- Closes the thick end of an air-driven rubber arm and passes air from the robot's body into its two chambers.
- Datum: centre of the arm's end face, z along the arm, y to its left.
- Arm: 15 mm round at z = 0. Two D-shaped chambers open there, each of radius 5 mm about the centre, with its flat 0.95 mm from the middle plane and corners of 1.2 mm. They narrow to radius 3.3 at z 39.
- Body: a 15.3 mm round seat whose floor is at z = -1. Air arrives through two holes in that floor at y = ±2.8, each coned from 3.5 to 2.7 mm over 4 mm.
- The two feeds must never mix.
- Air: 0.25 bar in both chambers, or 0.45 bar in one. If both get 0.45 bar by mistake, it pushes with about 2.6 N.
- The arm bends through 90° under water.
- 40 a year.

This cap has two joints to seal, and a leak between the feeds would spoil the steering. On the arm side, two D-shaped plugs enter the chambers by 1.5 mm with 0.15 mm of room all round, so the bond seals along a wall as well as across the face. They follow the chambers' taper. Behind them lies a 15 mm disc, 1 mm thick, which fills the space between the arm's end and the seat's floor.

On the body side each inlet gets its own spigot, 4 mm long and coned from 3.2 to 2.4 mm. The cone finds its hole by itself while the bond is wet, and two of them set the arm's angle, except that they fit just as well half a turn round. The arm would then curl outward, so check that its side with the suckers faces the robot's axis before the bond sets. A 1.3 mm bore leaves 0.55 mm of wall at the tip.

Silicone of Shore 40A bonds to both neighbours. The mould parts at the disc's face: plugs in one half, disc and spigots in the other. Both sides taper, so it comes out easily.

The model, in build123d:

```python
"""Base cap. Stiff silicone: a plug for each chamber, and behind it a coned spigot that finds its seat in the socket."""

from build123d import *

BOND = 0.15  # film of fresh silicone in a seat, more than the moulds scatter
LEAD_IN = 0.4
ROOT_L, ROOT_BASE_D, ROOT_TIP_D = 40, 15, 9
CHAMBER_BASE_D = 10
CHAMBER_TIP_D = 6.6
SKIN_T = 0.5  # thin, so that the thread encloses much area and the stiff side bends easily
WEB_T = 0.5
LINER_WALL = 0.5  # on the flat side; the round side fills out to the thread
CORE_CORNERS, AIR_CORNERS = (2.5, 1.2), (1.2, 0.7)  # radii under the thread and inside the liner, at base and tip
THREAD_D = 0.2
CHAMBER_WALL = LINER_WALL + THREAD_D
AIR, UNDER_THREAD, OVER_THREAD = 0, LINER_WALL, CHAMBER_WALL  # the faces of a chamber's wall, by their distance from the air on the flat side
CAP_T, PLUG_H = 1, 1.5
SKIN_L = ROOT_L - CAP_T
SPIGOT_D, SPIGOT_TIP_D, SPIGOT_BORE, SPIGOT_L, SPIGOT_OFFSET = 3.2, 2.4, 1.3, 4, 2.8  # an arm's two air inlets
UNDER_TOP = (Align.CENTER, Align.CENTER, Align.MAX)
LEFT, RIGHT = 1, -1


def on_root(s):
    return Pos(0, 0, s)


def tapered(base_d, tip_d, s, length=SKIN_L):
    """The radius of a cone at s."""
    return (base_d + (tip_d - base_d) * s / length) / 2


INLETS = [Pos(0, side * SPIGOT_OFFSET, -CAP_T) for side in (LEFT, RIGHT)]
CHAMBERS = [Rot(0, 0, 0), Rot(0, 0, 180)]  # left and right


def chamber_radius(s, face):
    if face == AIR:
        return tapered(CHAMBER_BASE_D, CHAMBER_TIP_D, s)
    return tapered(ROOT_BASE_D, ROOT_TIP_D, s) - SKIN_T - (OVER_THREAD - face)


def chamber_corner(s, face):
    base, tip = AIR_CORNERS if face == AIR else (radius + face - UNDER_THREAD for radius in CORE_CORNERS)
    return tapered(2 * base, 2 * tip, s)


def chamber_section(s, face, less=0):
    """The D shape inside one face of the left chamber's wall, at s along the root; less is taken off all round."""
    radius = chamber_radius(s, face) - less
    with BuildSketch() as section:
        Circle(radius)
        with Locations((0, WEB_T / 2 + CHAMBER_WALL - face + less + radius)):
            Rectangle(4 * radius, 2 * radius, mode=Mode.INTERSECT)
        fillet([v for v in section.vertices() if abs(v.X) > radius / 2], chamber_corner(s, face) - less)
    return on_root(s) * section.sketch


plugs = [[side * chamber_section(s, AIR, BOND) for s in (0, PLUG_H)] for side in CHAMBERS]
with BuildPart() as part:
    Cylinder(ROOT_BASE_D / 2, CAP_T, align=UNDER_TOP)
    chamfer(part.edges().sort_by(Axis.Z)[0], LEAD_IN)
    for sections in plugs:
        loft(sections)
    chamfer(part.edges().group_by(Axis.Z)[-1], LEAD_IN)
    with Locations(*INLETS):
        Cone(SPIGOT_TIP_D / 2, SPIGOT_D / 2, SPIGOT_L, align=UNDER_TOP)
        Hole(SPIGOT_BORE / 2)

result = part.part
```
